A cross wall is needed inside a welded mobile robot frame, to hold two long walls upright and part the drive space from the electronics. Sizes count from the middle of the base plate's top. The walls' inner faces lie 165 mm to each side and the deck's underside at 227 mm. The 8 mm base plate has slots 40.6 x 6.6 mm at 90 mm each side. Cables cross in grommets made for 50 mm holes in 6 mm panels: four at height 74 (30 and 90 mm each side), two at height 167 (125 mm each side), one at height 180 (50 mm to the right). A 60 mm fan with M4 inserts on a 50 mm square sits 40 mm to the left at height 180. The top edge may have to bear the whole payload, 1,962 N. Indoors, dry; 300 a year.

The grommets set the thickness at 6 mm. The wall is S235 plate, laser cut, with the fan's screw holes drilled, and it is welded to base and side walls and powder coated with the frame.

It fills the space between the walls and reaches the deck, so it carries load as well as parting the rooms. Two tabs, 40 mm long, drop 7 mm into the base plate's slots and place it before welding; they stop 1 mm short of the underside.

The lower row of holes is the weakest section. Four 50 mm holes leave 130 mm of the 330 mm width, with 10 mm webs between them. The full payload gives 1,962 / (130 × 6) = 2.5 MPa there, so the holes cost nothing that matters. The fan blows through a 54 mm hole, with four 4.5 mm clearance holes for its screws.

The model, in build123d:

```python
"""Front bulkhead. Heights count from the floor, 48 below the base plate's top; +x is the robot's left.
y counts from the wall's own middle plane, which stands 63 ahead of the base plate's middle."""

from build123d import *

DECK_Z = 275
BASE_Z, BASE_T, PLATE_T = 48, 8, 6
WALL_X = 168
WALL_IN = WALL_X - PLATE_T / 2
BASE_TAB_X = (-90, 90)
BASE_TAB_L = 40
GROMMET_HOLE = 50
BULKHEAD_GROMMETS = [(-90, 122), (-30, 122), (30, 122), (90, 122), (-125, 215), (125, 215), (-50, 228)]
FAN, FAN_AT, FAN_HOLES = (60, 25), (40, 228), 50
CORNERS = [(1, -1), (-1, -1), (-1, 1), (1, 1)]
CUT = Mode.SUBTRACT
CLEAR = {3: 3.4, 4: 4.5, 5: 5.5, 6: 6.6, 8: 9}  # clearance holes, ISO 273 medium


def span(u0, u1, v0, v1, r=0, mode=Mode.ADD):
    """A rectangle of the open sketch, given by its limits."""
    with Locations(((u0 + u1) / 2, (v0 + v1) / 2)):
        if r:
            RectangleRounded(abs(u1 - u0), abs(v1 - v0), r, mode=mode)
        else:
            Rectangle(abs(u1 - u0), abs(v1 - v0), mode=mode)


def holes(d, points):
    """Round holes in the open sketch."""
    with Locations(*points):
        Circle(d / 2, mode=CUT)


def grid(du, dv, u=0, v=0):
    return [(u + a * du / 2, v + b * dv / 2) for a, b in CORNERS]


def bulkhead_blank():
    span(-WALL_IN, WALL_IN, BASE_Z, DECK_Z)
    for x in BASE_TAB_X:
        span(x - BASE_TAB_L / 2, x + BASE_TAB_L / 2, BASE_Z - BASE_T + 1, BASE_Z)


with BuildPart() as bulkhead:
    with BuildSketch(Plane.XZ):
        bulkhead_blank()
        holes(GROMMET_HOLE, BULKHEAD_GROMMETS)
        holes(FAN[0] - 6, [FAN_AT])
        holes(CLEAR[4], grid(FAN_HOLES, FAN_HOLES, *FAN_AT))
    extrude(amount=PLATE_T / 2, both=True)

result = bulkhead.part
```
